- Fixed body of a hydraulic cartridge valve: guides and seats a plunger between ports A (below) and B (side).
- Heights from cavity floor. Bores: 90 H7 up to 20 mm, widening to 25; 120 H7 from there to a flat cover at 155 mm. Port A: 63 mm, central. Port B: 63 mm, centred at 60.
- Plunger: 74.97 mm skirt; 72.5 mm sealing edge, at 31 when shut, over a land 44.75° from horizontal. Its closed end lifts 23 mm, to 50.
- O-rings, 5.3 mm cord, seal both bores. Their 1.8 mm backup rings have bores of 81.2 mm (two, lower) and 111.2 mm (one, upper).
- A 107 × 114 × 5 mm seal under the cover needs 20% squeeze; a backup ring lies outside.
- At 420 bar: 243 kN down on the top, 186 kN on the seat, two million cycles.
- Mineral oil, 2,000 L/min.
- 2,000 a year.

The seat and guide must be hard, while the metal between the side openings takes repeated load. Case-hardened 20MnCr5 gives both. The sleeve is turned from hollow bar, then cross-drilled, hardened, ground and honed.

Six 32 mm holes at 51.5 mm leave 957 mm² of web: 243 kN / 957 = 254 N/mm². Their inner edges are chamfered 0.4 mm, because stress peaks there. The holes end at 67.5 mm, so the 75 mm guide can start at 70 and hold a long skirt.

The seat is a 90° cone above a 61 mm throat. A 76 mm relief between seat and guide lets the grinding wheel run out.

Outside, lands of 89.95 and 119.95 mm carry the seal grooves. These are 10.8 mm wide for two backup rings and 9.0 mm for one, with 0.8 mm root radii. A 30° cone below the upper land spreads its rings during fitting. The top step, at 151 mm, leaves 4 mm for the 5 mm seal.

CAD program (CadQuery, mm):

```python
"""Sleeve."""

from math import hypot, radians, tan
import cadquery as cq

UPPER_BORE, LOWER_BORE, CAVITY_DEPTH = 120, 90, 155
CAVITY_PLAY = 0.05  # f7 lands in H7 bores, and end play under the cover
TAPER = tan(radians(30))
LEAD_IN = tan(radians(15))
COLLAR_D, NOSE_D = UPPER_BORE - CAVITY_PLAY, LOWER_BORE - CAVITY_PLAY
LENGTH = CAVITY_DEPTH - CAVITY_PLAY
NOSE_LEAD, NOSE_TOP, NECK_D = 5.5, 21.5, 89
BAND_D, BAND_FOOT, BAND_TOP = 100, 33.5, 69.5
WAIST_D, BLEND = 95, 5
COLLAR_FOOT, COLLAR_TOP = 131, 151
BOSS_D, BOSS_R, EDGE = 99.5, 0.5, 0.3
PORTS, PORT_D, PORT_Z = 6, 32, 51.5  # evenly spaced
PORT_EDGE = 0.4  # chamfer on the inner edges, where the stress peaks
NECK_FOOT = NOSE_TOP + (NOSE_D - NECK_D) / 2 / TAPER
NECK_TOP = BAND_FOOT - (BAND_D - NECK_D) / 2 / TAPER
WAIST_FOOT = BAND_TOP + (BAND_D - WAIST_D) / 2 / TAPER
WAIST_TOP = COLLAR_FOOT - (COLLAR_D - WAIST_D) / 2 / TAPER
GUIDE_D, GUIDE_LEAD = 75, 4
MOUTH_D, MOUTH_DEPTH, THROAT_D = 63, 4, 61  # the mouth matches port A of ISO 7368
SEAT_D, SEAT_Z = 72.5, 31  # sealing circle on a 45 degree cone that ends below the ports
GALLERY_D = 76  # relief behind the ports; the webs, 957 mm2, carry 243 kN of pilot thrust at 420 bar
GALLERY_R, GUIDE_FOOT = 2, 70
SEAT_FOOT = SEAT_Z - (SEAT_D - THROAT_D) / 2
GALLERY_FOOT = SEAT_Z + (GALLERY_D - SEAT_D) / 2
GALLERY_TOP = GUIDE_FOOT - (GALLERY_D - GUIDE_D) / 2 / TAPER
SEAL_ROOM = 7.2
BACKUP_T = 1.8
ROOT_R = 0.8
LIP = 0.2
GROOVE_DEPTH = 4.4  # the cavity wall squeezes the cord by 17%
NOSE_ROOT, COLLAR_ROOT = LOWER_BORE - 2 * GROOVE_DEPTH, UPPER_BORE - 2 * GROOVE_DEPTH
NOSE_GROOVE_Z, NOSE_GROOVE_W = 7, SEAL_ROOM + 2 * BACKUP_T
COLLAR_GROOVE_Z, COLLAR_GROOVE_W = 135, SEAL_ROOM + BACKUP_T


def groove(land, root, z, width):
    """The corners of a seal groove's half section, from the lowest up."""
    return [(land / 2, z), (root / 2, z), (root / 2, z + width), (land / 2, z + width)]


def corners(d, low=0, high=LENGTH):
    """Selects the corners of a half section that lie on diameter d, between two heights."""
    return cq.selectors.BoxSelector((d / 2 - 0.001, low - 0.001, -1), (d / 2 + 0.001, high + 0.001, 1))


outside = [
    (NOSE_D / 2 - NOSE_LEAD * LEAD_IN, 0), (NOSE_D / 2, NOSE_LEAD),
    *groove(NOSE_D, NOSE_ROOT, NOSE_GROOVE_Z, NOSE_GROOVE_W),
    (NOSE_D / 2, NOSE_TOP), (NECK_D / 2, NECK_FOOT), (NECK_D / 2, NECK_TOP),
    (BAND_D / 2, BAND_FOOT), (BAND_D / 2, BAND_TOP),
    (WAIST_D / 2, WAIST_FOOT), (WAIST_D / 2, WAIST_TOP), (COLLAR_D / 2, COLLAR_FOOT),
    *groove(COLLAR_D, COLLAR_ROOT, COLLAR_GROOVE_Z, COLLAR_GROOVE_W),
    (COLLAR_D / 2, COLLAR_TOP), (BOSS_D / 2, COLLAR_TOP), (BOSS_D / 2, LENGTH),
]
bore = [  # mouth, throat, seat, gallery, guide
    (MOUTH_D / 2, 0), (THROAT_D / 2, MOUTH_DEPTH), (THROAT_D / 2, SEAT_FOOT),
    (GALLERY_D / 2, GALLERY_FOOT), (GALLERY_D / 2, GALLERY_TOP), (GUIDE_D / 2, GUIDE_FOOT),
    (GUIDE_D / 2, LENGTH - GUIDE_LEAD), (GUIDE_D / 2 + GUIDE_LEAD * LEAD_IN, LENGTH),
]

section = (
    cq.Sketch()
    .polygon(outside + bore[::-1] + outside[:1])
    .vertices(corners(WAIST_D)).fillet(BLEND).reset()
    .vertices(corners(COLLAR_D, COLLAR_TOP) + corners(BOSS_D, LENGTH)).chamfer(EDGE).reset()
    .vertices(corners(NOSE_ROOT) + corners(COLLAR_ROOT)).fillet(ROOT_R).reset()
    .vertices(
        corners(NOSE_D, NOSE_GROOVE_Z, NOSE_GROOVE_Z + NOSE_GROOVE_W)
        + corners(COLLAR_D, COLLAR_GROOVE_Z, COLLAR_GROOVE_Z + COLLAR_GROOVE_W)
    ).chamfer(LIP).reset()
    .vertices(corners(BOSS_D, COLLAR_TOP, COLLAR_TOP)).fillet(BOSS_R).reset()
    .vertices(corners(GALLERY_D)).fillet(GALLERY_R).reset()
)
sleeve = cq.Workplane("XZ").placeSketch(section).revolve(360, (0, 0, 0), (0, 1, 0))

# port B
port = cq.Workplane("ZY", origin=(BAND_D, 0, PORT_Z)).circle(PORT_D / 2).extrude(BAND_D - THROAT_D / 2)
for i in range(PORTS):
    sleeve = sleeve.cut(port.rotate((0, 0, 0), (0, 0, 1), i * 360 / PORTS))

result = (
    sleeve.edges()
    .filter(lambda e: e.geomType() != "LINE" and abs(e.Center().z - PORT_Z) < PORT_D / 2)
    .filter(lambda e: 2 * hypot(e.Center().x, e.Center().y) < GALLERY_D + PORT_EDGE)
    .chamfer(PORT_EDGE)
)
```
